- Grips a cable bundle inside a robot's hollow elbow, so that the twist of the joint ends there and does not creep on along the cables.
- Outside: a smooth steel tube with a 30 mm bore, 93 mm long. The part sits at its inner end.
- Inside: ten loose cables and hoses, together about 23 mm across and not quite round.
- The joint turns through 313°. All ten cables twist with it on the tube's side of this part. On the other side, four of them run on into the forearm, which rolls 270° each way, and twist there too.
- It must go on after the bundle is made up, with plugs on the cables' ends, and must not chafe their sleeves.
- There is some grease about. Number needed: 1,000 a year.

The grip has to be soft, even and tolerant of an uneven bundle, so the part is a plain ring of closed-cell foam.

Between bundle and tube there are 3.5 mm. The ring is 31 mm outside and 18 mm inside, 6.5 mm thick when free, so it is squeezed to about half. That presses it into the gaps between the cables and holds it in the tube without glue. Its length of 16 mm spreads the grip, so no cable is bent over a sharp edge.

The laser cuts both circles from sheet. At fitting, the ring is slit with a knife and laid round the finished bundle, since the plugs would not pass through its hole.

CAD program (CadQuery, mm):

```python
"""Elbow sponge."""

import cadquery as cq

ELBOW_TUBE_BORE = 30
SPONGE_T = 16  # length; the bush is squeezed round the harness, so that the joint's twist ends in it
ELBOW_SPONGE_BORE = 18
ELBOW_SPONGE_D = ELBOW_TUBE_BORE + 1

# slit with a knife to go round the harness
sponge = (
    cq.Workplane("XY")
    .circle(ELBOW_SPONGE_D / 2)
    .circle(ELBOW_SPONGE_BORE / 2)
    .extrude(SPONGE_T)
)

result = sponge
```
